The propeller motor of our 50 g toy car needs a stand on the deck, 1,000 a year.

Everything is measured from the front one of two 2.2 mm holes in the deck, on its centre line; the other is 7 mm aft. The deck is 1 mm thick and 24 mm wide. M2 × 6 screws come up through it and take lock nuts 2.2 mm high. The motor's seat, a flat plate 10 mm wide, rests 28.5 mm above the deck and has its M2 screw 1.4 mm ahead of the datum, with a nut beneath.

The battery holder ends 5.6 mm ahead of the datum and the propeller starts 15.5 mm aft. Motor leads must be able to pass inside.

Thrust is at most 18 mN, 34.5 mm above the deck. The worst load is a pupil holding the car sideways by its motor: 0.5 N, acting 8 mm above the deck.

A loop gives the motor two legs against side loads and leaves both ends open for nuts and leads. I die-cut it from 1 mm PVC strip, bend it hot and drill it.

The strip is 15 mm deep, from 4 mm ahead of the datum to 11 mm aft, so it clears holder and propeller and leaves 4 mm from each foot screw to the edge. It is 15.2 mm wide at the top. The legs lean out by 6 degrees to about 21 mm at the foot, inside the deck's width.

The feet lap past each other, and both screws pass through both, which closes the loop. Deck, two feet and lock nut take 5.2 mm of the 6 mm screw.

Held sideways, the top sees 0.5 N × 20.5 mm. Beside the seat's hole 12.8 mm of strip remains, with a modulus of 2.1 mm³, so the stress is 5 MPa, about a tenth of PVC's strength.

CAD program (OpenSCAD, mm):

```openscad
// Pylon.
//
// x points to the car's left, y aft and z up; the origin lies on the deck's centre line at the strip's front edge, 4 mm ahead of the front foot screw.

$fn = 96;
eps = 0.01;

STRIP = 1;
BEND_R = 1;
SCREW_HOLE = 2.2;
PYLON_DEPTH = 15;
PYLON_H = 28.5;
PYLON_TOP_W = 15.2;  // between the legs' outer faces, at the top's level
PYLON_LEAN = 6;
PYLON_TOP_R = 2;
PYLON_RADII = [BEND_R, PYLON_TOP_R, PYLON_TOP_R, BEND_R];
PYLON_LAP = 7.5;  // each foot reaches so far past the centre line
PYLON_LAP_GAP = 0.02;  // between the lapped feet, until the screws draw them together
FOOT_PITCH = 7;  // between the two screws in the feet
FOOT_SCREWS_Y = [for (way = [-1, 1]) (PYLON_DEPTH + way * FOOT_PITCH) / 2];
SEAT_SCREW_IN = 2.6;  // from the pylon's front edge

// Half the width between the legs at height z, at that depth under their outer faces.
function leg(z, depth) =
    PYLON_TOP_W / 2 + (PYLON_H - z) * tan(PYLON_LEAN) - depth / cos(PYLON_LEAN);

// The pylon's strip as corner points, at that depth under its outer face, from the end of the lower foot to the end of the upper one.
function pylon_corners(depth = 0) =
    let (lower = depth, upper = STRIP + PYLON_LAP_GAP + depth, top = PYLON_H - depth)
    [
        [PYLON_LAP, lower],
        [-leg(lower, depth), lower],
        [-leg(top, depth), top],
        [leg(top, depth), top],
        [leg(upper, depth), upper],
        [-PYLON_LAP, upper]
    ];

// Arc of radius r in the clockwise corner p between points a and b.
function bend(a, p, b, r) =
    let (
        u = (a - p) / norm(a - p),
        v = (b - p) / norm(b - p),
        half = acos(u * v) / 2,
        centre = p + (u + v) / norm(u + v) * r / sin(half),
        from = p + u * r / tan(half) - centre,
        start = atan2(from[1], from[0]),
        turn = 180 - 2 * half,
        steps = ceil($fn * turn / 360)
    )
    [for (i = [0 : steps])
        let (angle = start - turn * i / steps)
        centre + r * [cos(angle), sin(angle)]];

// An open line through the corners, its inner corners rounded.
function rounded(corners, radii) =
    let (last = len(corners) - 1)
    concat(
        [corners[0]],
        [for (i = [1 : last - 1])
            each bend(corners[i - 1], corners[i], corners[i + 1], radii[i - 1])],
        [corners[last]]
    );

function reversed(points) = [for (i = [len(points) - 1 : -1 : 0]) points[i]];

module strip_profile() {
    outer = rounded(pylon_corners(), [for (r = PYLON_RADII) r + STRIP]);
    inner = rounded(pylon_corners(STRIP), PYLON_RADII);
    polygon(concat(outer, reversed(inner)));
}

module pylon() {
    difference() {
        translate([0, PYLON_DEPTH, 0])
            rotate([90, 0, 0])
                linear_extrude(height = PYLON_DEPTH)
                    strip_profile();

        translate([0, SEAT_SCREW_IN, PYLON_H - STRIP - eps])
            cylinder(d = SCREW_HOLE, h = STRIP + 2 * eps);

        for (y = FOOT_SCREWS_Y)  // through both feet
            translate([0, y, -eps])
                cylinder(d = SCREW_HOLE, h = 3 * STRIP);
    }
}

pylon();
```
